The left half of a drone's landing gear, carrying half of 95 kg. Datum: the floor under the craft's middle; x left, y aft, z up.

- Sockets for a 28.6 mm tube open downward at x 161, y −390 and 338. Their mouths are at z 469 and their ends at z 509, with M5 cross bolts along y at z 492.
- Four feet clamp a level, straight tube at x 234, z 52, centred at y ±292 and ±356. Each is 30 mm long.
- Cross tubes tie both legs to the other side at z 292, where the legs' centres lie at x 190, y −411 and 391.
- Landing at 2 g: 466 N up and 233 N sideways per leg, at the floor.
- No welding.
- 300 a year.

One bent tube gives both legs and the runner without a joint. It is 28.575 × 1.2 mm, with Z = 678 mm³.

If a leg stands alone, drift gives 233 × 469 mm and the outward splay 466 × 73 mm. That is 143 N·m at the socket, or 211 MPa. 6061 in T6 yields at 240 MPa, which is enough; annealed tube yields at 55 and would fold.

The bends have a radius of 60 mm. At 80 mm the front bend would run into the foot at y −356. But 60 mm stretches the outer fibre by 28.575 / 120 = 24%, too much for hard tube. So the tube is bent annealed on a mandrel, then solution-treated, quenched, set true and aged. The bolt holes are drilled after that, in a jig, so the quench cannot shift them.

Between the inner feet the runner arches up to z 160. The ends have 0.5 mm chamfers for the sockets.

The model, in build123d:

```python
"""Left skid."""

from collections import namedtuple
from math import radians, tan
from build123d import *

INCH = 25.4
SIDES = (1, -1)
PIPE_D = 9.728  # R1/8
PITCH = {3: 0.5, 4: 0.7, 5: 0.8, 6: 1, 8: 1.25, PIPE_D: 0.907}  # ISO metric coarse, and the pipe thread
CLEAR = {3: 3.4, 4: 4.5, 5: 5.5, 6: 6.6, 8: 9}  # ISO 273 medium
DRAFT = 1
LEG_D = 1.125 * INCH
LEG_WALL = 1.2
BEND_R = 60
LEG_X, LEG_Y, RAKE, SPLAY = 161, {-1: 390, 1: 338}, {-1: 7.5, 1: 18.5}, 10.4
LEG_TOP, LEG_BOLT_Z, KNEE_Z, SKID_Z, ARCH_Z, ARCH_Y, HEEL_Y = 509, 492, 450, 52, 160, 110, 255
LEG_LEAD = 0.5
DOWN = (0, 0, -1)
Bore = namedtuple("Bore", "at along d depth tap end ream", defaults=(0, None, False))


def rod(at, along, d, length):
    return Solid.make_cylinder(d / 2, length, Plane(at, z_dir=along))


def tap_drill(d):
    return round(d - PITCH[d], 1)


def hole_shape(hole):
    at, way = Vector(hole.at), Vector(hole.along).normalized()
    d = tap_drill(hole.d) if hole.tap and hole.end else hole.d
    shape = rod(at, way, d, hole.depth)
    if hole.tap and hole.end:
        shape += rod(at, way, hole.d, hole.tap)
    if hole.end == "point":
        shape += Solid.make_cone(d / 2, 0, d / 2 / tan(radians(59)), Plane(at + way * hole.depth, z_dir=way))
    return shape


def drill(holes):
    for hole in holes:
        add(hole_shape(hole), mode=Mode.SUBTRACT)


def lean(height, angle=DRAFT):
    return abs(height) * tan(radians(angle))


def leg_point(side, end, z):
    drop = KNEE_Z - z
    return Vector(side * (LEG_X + lean(drop, SPLAY)), end * (LEG_Y[end] + lean(drop, RAKE[end])), z)


def skid_path(side):
    def half(end):
        return [Vector(side * LEG_X, end * LEG_Y[end], LEG_TOP), leg_point(side, end, KNEE_Z), leg_point(side, end, SKID_Z),
                Vector(leg_point(side, end, SKID_Z).X, end * HEEL_Y, SKID_Z), Vector(leg_point(side, end, ARCH_Z).X, end * ARCH_Y, ARCH_Z)]
    return half(-1) + half(1)[::-1]


def skid_holes(side):
    return [Bore((side * LEG_X, end * (LEG_Y[end] + LEG_D / 2), LEG_BOLT_Z), (0, -end, 0), CLEAR[5], LEG_D) for end in SIDES]


side = 1

points = skid_path(side)
with BuildPart() as part:
    with BuildLine() as path:
        FilletPolyline(*points, radius=BEND_R)
    with BuildSketch(Plane(points[0], z_dir=DOWN)):
        Circle(LEG_D / 2)
        Circle(LEG_D / 2 - LEG_WALL, mode=Mode.SUBTRACT)
    sweep(path=path.wire())
    chamfer([edge for edge in part.edges().group_by(Axis.Z)[-1] if edge.length > 3 * LEG_D], LEG_LEAD)
    drill(skid_holes(side))

result = part.part
```
